A robot's stand carries a tray on a side arm, and this part joins that arm to the stand's column. The column's flat face has four M8 threads on a 62 mm square; their bolts take 16 mm washers. The arm is a steel tube, 40 mm wide and 80 mm high with a square-cut end, centred on the same four threads and standing straight out from the face. Weight and a person leaning on the tray bend the joint downward with 300 N m and load it with 400 N. It is used indoors, must come apart for transport, and has edges within reach of hands; 1,000 are needed a year.

The arm is steel tube, so a mild steel plate welded to its end and bolted to the column is the simplest joint that comes apart. The plate is laser cut with its four 9 mm holes, then tumbled to take the sharpness off its edges.

It is 84 mm wide, which leaves 11 mm from each hole's centre to the edge and 3 mm outside the washer. Inward, the washers also end 3 mm short of the tube, which leaves room for the weld. The height of 102 mm gives 11 mm for the weld above and below the tube.

Pivoting on the lower edge, each upper bolt pulls about 300,000 / 174 = 1.7 kN. It stands 11 mm from the tube's side, so a 40 mm strip of the 8 mm plate sees 1,700 × 11 / 427 = 44 MPa, far below the steel's 235. The corners are rounded to 8 mm.

CAD program (build123d, mm):

```python
"""End plate."""

from build123d import *

CLEARANCE = {2.5: 2.9, 3: 3.4, 4: 4.5, 5: 5.5, 6: 6.6, 8: 9, 10: 11}
END_PLATE, END_PLATE_BOLTS = (84, 102, 8), 62


def grid(pitch_x, pitch_y, z=0):
    return [Pos(x * pitch_x / 2, y * pitch_y / 2, z) for x in (-1, 1) for y in (-1, 1)]


size = END_PLATE
pitch = (END_PLATE_BOLTS, END_PLATE_BOLTS)
hole = CLEARANCE[8]
corner = 8

with BuildPart() as plate:
    with BuildSketch():
        RectangleRounded(*size[:2], corner)
        with Locations(*grid(*pitch)):
            Circle(hole / 2, mode=Mode.SUBTRACT)
    extrude(amount=size[2])

result = plate.part
```
